This gear takes the drive from a servo motor's pinion to the intermediate shaft of a robot joint. The pinion has 13 teeth of module 1.5, shifted by +0.4, and runs 117.75 mm from the shaft's axis. Measured from the shaft's shoulder, the pinion's teeth span 0 to 20 mm, a bearing cone sits at 22 mm and the case wall at 23 mm. Another gear turns 3 mm below the shoulder. The case leaves a radius of 111 mm. The shaft's seat is 22.04 mm in diameter, with a key 6 mm wide that stands 2.5 mm proud. Peak torque on the shaft is 198 N m in both directions, at up to 360 rpm in oil. We need 3,000 a year.

The centre distance fixes the teeth: 2 × 117.75 / 1.5 = 157, less 13, leaves 144. A shift of -0.4 balances the pinion's. The tip circle is 217.8 mm, which clears the case by about 2 mm.

At peak the teeth carry 198 / 0.108 = 1.8 kN. Over a 16 mm face that bends them at about 190 MPa, which suits case-hardened 16MnCr5. The blank is turned and hobbed, and a gear works grinds the flanks after hardening.

The hub is 22 mm long and fills the space between shoulder and cone, so it also spaces the bearing. Its 22 mm bore is pressed on with 0.04 mm of interference. That grips about 200 N m, and the keyway backs it up.

Six 46 mm holes lighten the web. They leave 18 mm between holes and 18 mm under the teeth.

CAD program (FreeCAD, mm):

```python
"""Intermediate wheel. The shaft's shoulder lies at z = 98, and z runs from there toward the bearing cone."""

import math
import FreeCAD as App
import Part
from FreeCAD import Vector


def polar(radius, angle, z=0):
    return Vector(radius * math.cos(math.radians(angle)), radius * math.sin(math.radians(angle)), z)


def ring(circle, count, z=0):
    return [polar(circle / 2, 360 * k / count, z) for k in range(count)]


LEAD_IN = 0.5
SHIFT = 0.4
BACKLASH = 0.015
KEY_WIDTH, KEY_DEPTH = 6, 3.5  # DIN 6885 A: width and height, depth in the shaft
WHEEL_START = 98
WHEEL_TEETH = (1.5, 144, -SHIFT, 100, 116)  # module, count, shift, start, end
WHEEL_TOP = 120
HUB_D = 35
BORE_D = 22

AXIS = Vector(0, 0, 1)


def tooth_gap(module, count, shift, z):
    """The room between two involute teeth of 20 degrees, lying on +x."""
    pitch, pressure = module * count / 2, math.radians(20)
    base, root, top = pitch * math.cos(pressure), pitch + module * (shift - 1.25), pitch + module * (shift + 1.04)

    def involute(a):
        return math.tan(a) - a

    def half(r):
        return math.degrees((math.pi / 2 - 2 * shift * math.tan(pressure) + BACKLASH / module) / count
                            - involute(pressure) + involute(math.acos(base / r)))

    radii = [root + (top - root) * (k / 4) ** 1.5 for k in (0, 2, 4)]
    right, left = [[polar(r, s * half(r), z) for r in radii] for s in (-1, 1)]
    return Part.Wire([
        Part.Arc(*right).toShape(),
        Part.Arc(right[-1], Vector(top + 0.3 * module, 0, z), left[-1]).toShape(),
        Part.Arc(*left[::-1]).toShape(),
        Part.LineSegment(left[0], right[0]).toShape(),
    ])


module, count, shift, start, end = WHEEL_TEETH
tip = module * (count + 2 + 2 * shift) / 2
hub, bore = HUB_D / 2, BORE_D / 2

# The turned piece, with a lead-in on every square outside corner
section = [
    (hub - LEAD_IN, WHEEL_START), (hub, WHEEL_START + LEAD_IN),
    (hub, start),
    (tip - LEAD_IN, start), (tip, start + LEAD_IN),
    (tip, end - LEAD_IN), (tip - LEAD_IN, end),
    (hub, end),
    (hub, WHEEL_TOP - LEAD_IN), (hub - LEAD_IN, WHEEL_TOP),
    (bore + LEAD_IN, WHEEL_TOP), (bore, WHEEL_TOP - LEAD_IN),
    (bore, WHEEL_START + LEAD_IN), (bore + LEAD_IN, WHEEL_START),
]
profile = Part.makePolygon([Vector(r, 0, z) for r, z in section + section[:1]])
gear = Part.Face(profile).revolve(Vector(0, 0, 0), AXIS, 360)
gear.rotate(Vector(0, 0, 0), AXIS, 180 / count)  # the seam falls in a tooth gap

# Holes in the web
gear = gear.cut([Part.makeCylinder(46 / 2, end - start + 2, at) for at in ring(128, 6, start - 1)])

# Teeth; a tooth lies on +x
gap = Part.Face(tooth_gap(module, count, shift, start - 0.5)).extrude(Vector(0, 0, end - start + 1))
gear = gear.cut([gap.rotated(Vector(0, 0, 0), AXIS, (k + 0.5) * 360 / count) for k in range(count)])

# Keyway
keyway_top = bore - KEY_DEPTH + KEY_WIDTH + 0.3
keyway = Part.makeBox(keyway_top, KEY_WIDTH, WHEEL_TOP - WHEEL_START + 2, Vector(0, -KEY_WIDTH / 2, WHEEL_START - 1))

result = gear.cut(keyway)
Part.show(result)
```
